A glowing band between a robot's mast and its head cap shows from all sides what the robot is doing.

- Datum: the mast's axis and its top face.
- Mast: 164 × 86 mm outside, corner radius 40. The ring should continue this outline.
- Head cap: its underside is 14 above the mast. A rim 3.5 inside the mast's outline reaches 2.5 below it. Four posts, 13 across, reach from it down to the mast at 63 and 22 mm from the axis. Screws through them carry the clamping force.
- LED strip: 1.6 thick, stuck round the ring's inside; it must clear the posts.
- Light should look even, without visible dots.
- Indoors, wiped with cleaning agents.
- 1,000 a year.

It has to pass light and follow the mast's outline, so it is moulded in polycarbonate, 14 mm high. At this volume one simple mould without slides pays.

The wall is 3 mm all round. In the corners the posts reach out to 35 mm from the corner's centre, and the ring's inside lies at 37. The 1.6 mm strip just fits between them, so a thicker wall would push it against the posts.

Outside and inside both lean in by 1 degree toward the top. The cavity then lifts off upward and the core draws out below, while the wall stays even and so does its glow. The top ends up about 0.25 mm smaller on each side and still clears the cap's rim. The gate is at the back, where its mark shows least. From there the melt runs round both ways and meets at the middle of the front, where a weld line may show when the ring is lit. Whether the dots vanish depends on the resin's tint and needs a sample. The weld line has to be judged on it too, lit. Polycarbonate stands mild soapy water, but alkaline cleaners and solvents can craze it, so the agents in use must also be tried on the sample.

The model, in CadQuery:

```python
"""Light ring."""

import cadquery as cq

WALL = 3
DRAFT = 1
MAST_W = 164
MAST_D = 86
MAST_R = 40
RING_H = 14


def mast_plan(inset=0):
    return (
        cq.Sketch()
        .rect(MAST_W - 2 * inset, MAST_D - 2 * inset)
        .vertices()
        .fillet(MAST_R - inset)
        .reset()
    )


opening = cq.Workplane("XY").placeSketch(mast_plan(WALL)).extrude(RING_H, taper=DRAFT)

ring = (
    cq.Workplane("XY")
    .placeSketch(mast_plan())
    .extrude(RING_H, taper=DRAFT)
    .cut(opening)
)

result = ring
```
